- This is the floor of the electrical cabinet in the middle of a motion platform's base.
- Three box spokes, 120 wide and 120° apart, lie on its top face from 415 mm outward and are welded to it. That face is 20 above the ground.
- A hexagonal cabinet, 904 across flats, stands on it. A spoke leaves under every second side.
- M4 fixings, given as distance out and to each side:
  - along each spoke: 122 and 308 out, ±110 (six drives);
  - between spokes, rear: 340, ±207 (rail);
  - front right: 350, ±207 (rail) and 248, ±63 (filter);
  - front left: 340, ±118 (computer);
  - all three: 436, ±170 (cabinet).
- A circuit card on a 150 x 90 pattern sits at the centre, on M3 standoffs. An M5 earth stud goes 235 to the rear and 20 left.
- Load: 22 kg of equipment and the cabinet. No access from below. 100 a year.

With no way to hold a nut underneath, the plate itself has to carry the threads. Steel of 4 mm gives an M4 screw 4 / 0.7 = 5.7 turns, enough for equipment of a few kilograms, and leaves 16 mm to the ground.

It is a hexagon 908 across flats, 2 mm beyond the cabinet on every side, with corners rounded to 6. The spokes overlap it by 39 mm for their welds.

The outline and holes are laser cut in S235. Twenty-six holes are then tapped M4: twenty for equipment and six for the cabinet's feet. Four holes of 4.2 take pressed standoffs for the card, and one of 5 takes the pressed earth stud. These five are drilled in a jig, since a press fit needs a truer hole. The plate is welded to the spokes and coated with the base.

The part in CadQuery (millimetres):

```python
"""Centre plate."""

import cadquery as cq
from math import cos, radians

BASE_Z = 20
CENTRE_T = 4
CABINET = 452
CARD_HOLES = (150, 90)
DRIVE, DRIVE_HALF, DRIVE_OUT = (70, 170, 162), 110, 215
COMPUTER = (220, 160, 110)
FILTER = (110, 70, 75)
RAIL_L = 430
UNIT_OUT = 340
POWER_OUT = 350
FILTER_OUT = 248
STANDOFFS = {3: 4.2, 5: 7.1}


def cosd(a):
    return cos(radians(a))


def pos(x, y):
    return cq.Location(cq.Vector(x, y, 0))


def turn(angle):
    return cq.Location(cq.Vector(0, 0, 0), cq.Vector(0, 0, 1), angle)


def spot(place, x, y):
    """A point of a placed piece, in the frame outside it."""
    return (place * pos(x, y)).toTuple()[0]


SIDES = (-1, 1)
THIRDS = [turn(120 * k) for k in range(3)]  # rear, right, left

WALL_FEET = [(s * 170, -CABINET + 16) for s in SIDES]
DRIVES = [third * turn(60 * side) * pos(-side * DRIVE_HALF, -DRIVE_OUT) for third in THIRDS for side in SIDES]
CONTROL_RAIL, POWER_RAIL, COMPUTER_AT = (third * pos(0, -out) for third, out in zip(THIRDS, (UNIT_OUT, POWER_OUT, UNIT_OUT)))
FILTER_AT = THIRDS[1] * pos(0, -FILTER_OUT)
DRIVE_FEET, FILTER_FEET = [(0, s * (DRIVE[1] / 2 + 8)) for s in SIDES], [(s * (FILTER[0] / 2 + 8), 0) for s in SIDES]
COMPUTER_FEET, RAIL_FEET = [(s * (COMPUTER[0] / 2 + 8), 0) for s in SIDES], [(s * (RAIL_L / 2 - 8), 0) for s in SIDES]
UNIT_SCREWS = [spot(at, *p) for at, feet in [*((d, DRIVE_FEET) for d in DRIVES), (FILTER_AT, FILTER_FEET), (COMPUTER_AT, COMPUTER_FEET),
                                             (POWER_RAIL, RAIL_FEET), (CONTROL_RAIL, RAIL_FEET)] for p in feet]
EARTH = (-20, -235)
STUD_D = 5

plate = (
    cq.Workplane("XY", origin=(0, 0, BASE_Z))
    .polygon(6, 2 * (CABINET + 2) / cosd(30))
    .extrude(-CENTRE_T)
    .edges("|Z")
    .fillet(6)
    .pushPoints(UNIT_SCREWS + [spot(third, *p) for third in THIRDS for p in WALL_FEET])
    .hole(4)
    .rarray(*CARD_HOLES, 2, 2)
    .hole(STANDOFFS[3])
    .pushPoints([EARTH])
    .hole(STUD_D)
)

result = plate
```
